We need the pressure tube of an air cylinder, 20,000 a year. Take one end face and the bore axis as datum; the other face is at 151 mm. The piston's seals and guide ring run in a 40 H9 bore. A 39.95 mm cap spigot with an O-ring enters 8 mm at each end. Four M6 screws on a 38 mm square hold each cap. They reach 16 mm into the barrel and pull 4.2 kN each.

Sensors 5 mm wide must drop in from the left or right, anywhere along the length, two side by side. They read a magnet of 19 mm radius on the piston. Stay within 58 mm square. Pressure is 10 bar, 15 in proof; the air is unoiled, and the outside sees dust and damp. Keep machining low.

Sensor slots and screw channels run the whole length, so an extruded profile carries them and each barrel is sawn from it. Aluminium 6063-T6 extrudes well and lets the magnet's field through.

The section is a 45 mm tube with four corner lobes, 54 mm wide overall. Its wall is 2.48 mm, so hoop stress at 15 bar is only 12 MPa. The left and right sides each have two T-slots, 5.3 mm at the mouth and 7 mm inside, so a 5 mm sensor drops in.

The lobes are 10 mm wide, which leaves 2 mm beside an M6 thread. Their channels are extruded at 4.5 mm and opened to 5 mm only at the ends, 22 mm deep and tapped for 19. The screws' 16 mm of grip, 2.7 diameters, suits soft aluminium.

The bore is honed to 40.04 mm. Anodising takes it to about 40.02, inside H9, and gives it a hard running face. A 30 degree lead-in at each end lets the seals enter uncut.

The model, in CadQuery:

```python
"""Barrel."""

from math import radians, tan
import cadquery as cq

BORE, STROKE = 40, 100
LENGTH = 105 + STROKE  # between the mounting faces
BOLT_SQUARE = 38
DRILL_POINT, LEAD_ANGLE, EDGE = 140, 30, 0.5
CAP_L = 27
WAIST = 44
BARREL_W, BARREL_L, BARREL_R = 54, LENGTH - 2 * CAP_L, 7
TUBE_D, LOBE_W, PROFILE_R = 45, 10, 0.4
SLOT_Y, SLOT_MOUTH, RIB = 8.2, 5.3, 1.7
SLOT_W, SLOT_LIP = 7, 1.2  # T-slot for drop-in sensors 5 wide
HONED_D, BORE_LEAD = BORE + 0.04, 1.4  # 40 H9 once anodised
CHANNEL_D, BARREL_DRILLED, BARREL_TAPPED = 4.5, 22, 19  # screw channels, extruded small and drilled at the ends
SCREW_D = 6
SCREW_CORE = 5


def point(d):
    """Length of a drill's point."""
    return d / 2 / tan(radians(DRILL_POINT / 2))


SCREWS = [(x * BOLT_SQUARE / 2, y * BOLT_SQUARE / 2) for x, y in ((1, 1), (-1, 1), (-1, -1), (1, -1))]


def ring(section):
    """A closed section of (diameter, z), revolved."""
    return (
        cq.Workplane("XZ")
        .polyline([(d / 2, z) for d, z in section])
        .close()
        .revolve(360, (0, 0), (0, 1))
    )


def barrel_profile():
    """A round tube with four diagonal lobes and two sensor slots a side."""
    depth = (BARREL_W - WAIST) / 2
    plane = cq.Workplane("XY")
    lobe = plane.rect(2 * BARREL_W, LOBE_W).extrude(-BARREL_L)
    square = plane.rect(BARREL_W, BARREL_W).extrude(-BARREL_L).edges("|Z").fillet(BARREL_R)
    tube = plane.circle(TUBE_D / 2).extrude(-BARREL_L)
    ribs = plane.rarray(1, 2 * SLOT_Y, 1, 2).rect(BARREL_W, SLOT_W + 2 * RIB).extrude(-BARREL_L)
    slots = (
        plane.rarray(WAIST + depth - SLOT_LIP, 2 * SLOT_Y, 2, 2)
        .rect(depth - SLOT_LIP, SLOT_W)
        .extrude(-BARREL_L)
    )
    mouths = plane.rarray(BARREL_W, 2 * SLOT_Y, 2, 2).rect(depth, SLOT_MOUTH).extrude(-BARREL_L)
    return (
        lobe.rotate((0, 0, 0), (0, 0, 1), 45)
        .union(lobe.rotate((0, 0, 0), (0, 0, 1), -45))
        .intersect(square)
        .union(tube.rotate((0, 0, 0), (0, 0, 1), 45))  # seam inside a lobe
        .union(ribs)
        .cut(slots)
        .cut(mouths)
        .edges("|Z")
        .filter(lambda e: min(abs(e.Center().x), abs(e.Center().y)) < BOLT_SQUARE / 2)
        .fillet(PROFILE_R)
    )


# honed bore with a lead-in cone at each end
lead_d = HONED_D + 2 * BORE_LEAD * tan(radians(LEAD_ANGLE))
bore = ring([
    (0, 0),
    (lead_d, 0),
    (HONED_D, -BORE_LEAD),
    (HONED_D, BORE_LEAD - BARREL_L),
    (lead_d, -BARREL_L),
    (0, -BARREL_L),
])

# screw hole from z = 0 down, with the drill's point
screw_hole = ring([
    (0, 0),
    (SCREW_D + EDGE, 0),
    (SCREW_D, -EDGE / 2),
    (SCREW_D, -BARREL_TAPPED),
    (SCREW_CORE, -BARREL_TAPPED),
    (SCREW_CORE, -BARREL_DRILLED),
    (0, -BARREL_DRILLED - point(SCREW_CORE)),
]).val()
screw_holes = cq.Workplane("XY").pushPoints(SCREWS).eachpoint(lambda loc: screw_hole.moved(loc))
channels = cq.Workplane("XY").pushPoints(SCREWS).circle(CHANNEL_D / 2).extrude(-BARREL_L)

barrel = (
    barrel_profile()
    .cut(bore)
    .cut(channels)
    .cut(screw_holes)
    .cut(screw_holes.rotate((0, 0, -BARREL_L / 2), (1, 0, -BARREL_L / 2), 180))
)

result = barrel
```
